This is the belt buckle of a toy robot figure, a separate trim piece on the front of the torso. It sits on a flat, shield-shaped ABS pad with two through holes of 2.5 mm, 7 mm apart on a level line, in a wall 1.5 mm thick. From the point midway between the holes the pad reaches 7 mm up, 11 mm down and 11 mm to each side at its top, narrowing to a rounded point below. Children of three and up will pick at it, and it must stay on under a 90 N pull. Yearly need: 100,000.

The piece carries no load except a child's fingernails, so it should be easy to bond and hard to grip. ABS bonds well to the ABS pad.

I follow the pad's shield shape, 16.4 mm wide at the top and about 13 mm high, which leaves a border of some 2.5 mm. The plate is 2.2 mm thick: a 1.2 mm edge, then a 1 mm bevel sloping in at 40°, so fingers slide off. The back offers about 150 mm² of glue, and 90 N over that is only 0.6 MPa.

Two 2.4 mm pegs, 2.6 mm long, pass through the pad's wall. They set the buckle straight while the glue dries, so the bench needs no jig. The mould parts at the back and needs no side cores.

The part in build123d (millimetres):

```python
"""Buckle, drawn in its place on the standing robot, which faces -y; z is the height from the floor.
The pad's face lies at y = -43, and the point midway between its holes at x = 0, z = 196."""

import math
from functools import cache
from build123d import *

ARC = "arc"  # in place of a corner radius: an arc runs through this point, from the one before to the next
GLUE_GAP = 0.05
PEG_D = 2.4
BUCKLE = [(0, 200.3), (8.2, 200.3, 2), (7.2, 192, 10), (0, 186, 5)]
BUCKLE_FACE, BUCKLE_PEGS = -43, [(-3.5, 196), (3.5, 196)]


def flipped(points):
    return [(-p[0], *p[1:]) for p in points]


def symmetric(points):
    """A whole outline from its half at +x."""
    whole = points + flipped([p for p in points[::-1] if p[0]])
    return [p for k, p in enumerate(whole) if p[0] or p[1] != whole[k - 1][1]]


def shifted(points, by, closed=True):
    """A line of points (u, v, corner radius) moved to its right."""
    flat, out = [Vector(*p[:2]) for p in points], []
    for k, p in enumerate(flat):
        a, b = (p - flat[k - 1]).normalized(), (flat[(k + 1) % len(flat)] - p).normalized()
        a, b = (b if not closed and k == 0 else a), (a if not closed and k == len(flat) - 1 else b)
        spot = p + Vector(a.Y + b.Y, -a.X - b.X) * (by / (1 + a.dot(b)))
        radius = points[k][2] if len(points[k]) > 2 else 0
        out.append((spot.X, spot.Y, radius if radius in (0, ARC) else max(radius + by * math.copysign(1, a.cross(b).Z), 0.2)))
    return out


def grown(points, by):
    area = sum(a[0] * b[1] - a[1] * b[0] for a, b in zip(points, points[1:] + points[:1]))
    return shifted(points if area > 0 else points[::-1], by)


def outline(points, plane=Plane.XY):
    """A closed wire through points (u, v, corner radius)."""
    flat, runs = [plane.from_local_coords((p[0], p[1], 0)) for p in points], []
    for k, p in enumerate(flat):
        before, after, radius = flat[k - 1], flat[(k + 1) % len(flat)], (*points[k], 0)[2]
        if radius in (0, ARC):
            runs.append((before, p, after) if radius else (p,))
            continue
        half = math.radians((before - p).get_angle(after - p)) / 2
        run = min(radius / math.tan(half), 0.48 * (before - p).length, 0.48 * (after - p).length)
        a, b = (before - p).normalized(), (after - p).normalized()
        runs.append((p + a * run, p + (a + b).normalized() * (run * (1 - math.sin(half)) / math.cos(half)), p + b * run))
    edges = []
    for run, following in zip(runs, runs[1:] + runs[:1]):
        if len(run) == 3:
            edges.append(Edge.make_three_point_arc(*run))
        if (following[0] - run[-1]).length > 1e-6:
            edges.append(Edge.make_line(run[-1], following[0]))
    return Wire(edges)


def sheet(axis, at):
    """The plane square to an axis; its u, v are y, z for "x", x, z for "y" and x, y for "z"."""
    return {"x": Plane.YZ.offset(at), "y": Plane.XZ.offset(-at), "z": Plane.XY.offset(at)}[axis]


def prism(points, axis, start, end, draft=0.0, true_at=None):
    """An outline drawn out along an axis. It narrows from start to end by the draft, and has its given size at true_at."""
    true_at, slope = start if true_at is None else true_at, math.copysign(math.tan(math.radians(draft)), (end - start) * draft)
    wires = [outline(grown(points, (true_at - at) * slope), sheet(axis, at)) for at in (start, end)]
    if not draft:
        return Solid.extrude(Face(wires[0]), sheet(axis, end).origin - sheet(axis, start).origin)
    return Solid.make_loft(wires, ruled=True)


def rod(d, start, end, d_end=None):
    start, end = Vector(start), Vector(end)
    plane, length = Plane(start, z_dir=end - start), (end - start).length
    return Solid.make_cone(d / 2, d_end / 2, length, plane) if d_end and d_end != d else Solid.make_cylinder(d / 2, length, plane)


@cache
def make_buckle():
    face = BUCKLE_FACE - GLUE_GAP
    with BuildPart() as buckle:
        add(prism(symmetric(BUCKLE), "y", face, face - 1.2, 3))
        add(prism(grown(symmetric(BUCKLE), -0.06), "y", face - 1.2, face - 2.2, 40))
        add([rod(PEG_D, (x, face - 1, z), (x, face + 2.6, z)) for x, z in BUCKLE_PEGS])
    return buckle.part


result = make_buckle()
```
